- Job: carry the turn of a window lever through the sash to a small gearbox.
- Trade standard: 7 mm square.
- Positions in mm from the sash's room face, plus toward the room. Lever socket: 7.4 square at its mouth, +4.5, narrowing evenly to 7.1 at its closed end, +22.5. Detent cam: 7.1 square bore, 0 to +4.4. Pinion: 7.1 square bore, -9.2 to -20.8.
- A bought retaining clip, 0.9 thick, for a 7 mm groove, sits just under the cam and keeps cam and spindle in the handle.
- The lever is held by an M4 set screw with a flat, chamfered point, at +15.
- Loads: 10 Nm of torque and a 100 N pull on the lever into the room.
- Indoor air, with some damp inside the sash. 5,000 a year.

Square bar is a stock section, so the spindle is sawn from 7 mm C45 steel and then needs only a groove and a dimple. Zinc plating deals with the damp.

It is 42 mm long, from +22 to -20 mm. That fills the lever's socket to within 0.5 mm and engages 10.8 of the pinion's 11.6 mm.

The groove is 0.95 mm wide and turned to 7 mm, so it cuts only the four corners, and the clip bears on those alone. Here 10 Nm on a 7 mm round gives 148 MPa in shear, which C45 carries.

So that the 100 N pull doesn't rest on friction alone, the set screw stands in a dimple, 4.2 mm wide and 0.7 mm deep, with a cone below that centres the rim of its point.

The dimple is the weakest section. The socket is tightest at its closed end, so the lever's torque enters there and passes the dimple, which is 1.95 mm deep in all. Counted as a bar of only 7 x 5.05 mm, 10 Nm gives 10,000 / (0.227 x 7 x 5.05²) = about 250 MPa in shear. Cold-drawn C45, as 7 mm square stock is, yields at some 500 MPa in tension, or 290 in shear, and carries it.

The model, in CadQuery:

```python
"""Spindle."""

import cadquery as cq

SPINDLE = 7
SPINDLE_R = 0.5
SPINDLE_Z = (-20, 22)
CLIP_GROOVE = (7, 0.95)
GRUB_Z = 15
DIMPLE_D = 4.2
DIMPLE_DEEP = 0.7
DIMPLE_POINT = 1.25

spindle = (
    cq.Workplane("XY")
    .workplane(offset=SPINDLE_Z[0])
    .rect(SPINDLE, SPINDLE)
    .extrude(SPINDLE_Z[1] - SPINDLE_Z[0])
    .edges("|Z")
    .fillet(SPINDLE_R)
)

clip_groove = (
    cq.Workplane("XY")
    .circle(SPINDLE)
    .circle(CLIP_GROOVE[0] / 2)
    .extrude(-CLIP_GROOVE[1])
)

# the lever's set screw stands in this dimple
dimple = (
    cq.Workplane("XY", origin=(0, -SPINDLE / 2, GRUB_Z))
    .polyline([
        (0, 0),
        (DIMPLE_D / 2, 0),
        (DIMPLE_D / 2, DIMPLE_DEEP),
        (0, DIMPLE_DEEP + DIMPLE_POINT),
    ])
    .close()
    .revolve(360, (0, 0, 0), (0, 1, 0))
)

result = spindle.cut(clip_groove).cut(dimple)
```
